One phase has to rise from a small switch to a larger one, and join a bus bar on the way. It carries 289 A at 400 V.

Datum is the bus bar's M8 bolt, y up. The lower switch terminal, M8, is at (0, -75). The upper one, M10, is at (-5, 61). All three seats lie in one plane, and the joining parts are behind it.

Switch covers limit the length to y = -88 and y = 74. At each terminal the bar lies midway between two partitions of the switch's case: 26.7 mm apart at the lower one, up to y = -62, and 36.7 mm at the upper one, from y = 48. The neighbouring bars have their near edges at x = 22.5 and -22.5 up to y = 17. From y = 44 these stand at x = 25 and -35. Keep at least 8 mm of air to both.

Current density should stay under 2.5 A/mm² away from the bolts. Two per panel, 1,200 a year.

With all three seats in one plane, the bar can stay flat: ETP copper 5 mm thick, laser-cut, deburred and tinned. No fold is needed.

The lower part is 25 mm wide, which leaves 10 mm to each neighbour. There 289 / (25 × 5) = 2.3 A/mm². A wider bar would eat the air gap, and the lower switch's partitions leave only 0.8 mm on each side. Between y = 17 and 44 it shifts 5 mm sideways and widens to 30 mm, to suit the larger terminal, where the neighbours stand 15 mm off. Where the edges start to slope, the air is still more than 9 mm.

The bar runs 12.5 mm past its end bolts, from y = -87.5 to 73.5, just inside the covers. Holes are 9 mm for M8 and 11 mm for M10. Corners have a 2.5 mm radius.

CAD program (FreeCAD, mm):

```python
"""Riser L1."""

import FreeCAD as App
import Part
from FreeCAD import Vector

UNIT_PITCH, MAIN_PITCH = 35, 45
CASE_LENGTH = 170
TERMINAL_AT = 72
UNIT_ROW = 330
MAIN_ROW = 610
PHASES = ("N", "L1", "L2", "L3")
BAR_THICK = 5
BAR_WIDE = 30
BAR_NARROW = 25
BAR_CORNER = 2.5
LAP_END = 12.5  # from a bolt to the bar's end
BUS_PITCH = 25
BUS_FIRST = 12
BUS_LEVEL = {"L3": (0, 1), "N": (1, 1), "L2": (2, -1), "L1": (3, -1)}  # place in the stack, and whether its tabs point up or down
SPREAD = (494, 521)  # the risers go from one pole pitch to the other
CLEARANCE = {3.5: 4, 4: 4.5, 4.2: 4.8, 5: 5.5, 6: 6.6, 8: 9, 10: 11}


def spaced(count, pitch):
    return [(k - (count - 1) / 2) * pitch for k in range(count)]


def column(phase, pitch):
    return spaced(len(PHASES), pitch)[PHASES.index(phase)]


def bus_height(row, phase):
    return row + CASE_LENGTH / 2 + BUS_FIRST + BUS_LEVEL[phase][0] * BUS_PITCH


def lap_height(row, phase):
    return bus_height(row, phase) + BUS_LEVEL[phase][1] * BUS_PITCH


def flat(points, radius, thick, holes):
    """A flat piece on z = 0 with rounded corners and round holes (x, y, diameter)."""
    corners = [Vector(x, y, 0) for x, y in points]
    piece = Part.Face(Part.makePolygon(corners + corners[:1])).extrude(Vector(0, 0, thick))
    piece = piece.makeFillet(radius, [e for e in piece.Edges if e.BoundBox.ZLength > thick / 2])
    return piece.cut([Part.makeCylinder(d / 2, thick + 2, Vector(x, y, -1)) for x, y, d in holes])


def riser_edges(phase, low, high):
    """The right and the left edge of a bar that spreads from one pole pitch to the other, each from below."""
    under, over = column(phase, UNIT_PITCH), column(phase, MAIN_PITCH)
    return [[(under + side * BAR_NARROW / 2, h) for h in (low, SPREAD[0])] + [(over + side * BAR_WIDE / 2, h) for h in (SPREAD[1], high)] for side in (1, -1)]


def lapped_bar(phase, points, holes):
    """A riser from its outline and holes (u, height, thread) among its four columns; the origin is the hole for its bus bar."""
    u0, h0 = column(phase, UNIT_PITCH), lap_height(UNIT_ROW, phase)
    shape = [(u - u0, h - h0) for u, h in points]
    return flat(shape, BAR_CORNER, BAR_THICK, [(u - u0, h - h0, CLEARANCE[thread]) for u, h, thread in holes + [(u0, h0, 8)]])


phase = "L1"

low, high = UNIT_ROW + TERMINAL_AT, MAIN_ROW - TERMINAL_AT
right, left = riser_edges(phase, low - LAP_END, high + LAP_END)

result = lapped_bar(phase, right + left[::-1], [(column(phase, UNIT_PITCH), low, 8), (column(phase, MAIN_PITCH), high, 10)])
Part.show(result)
```
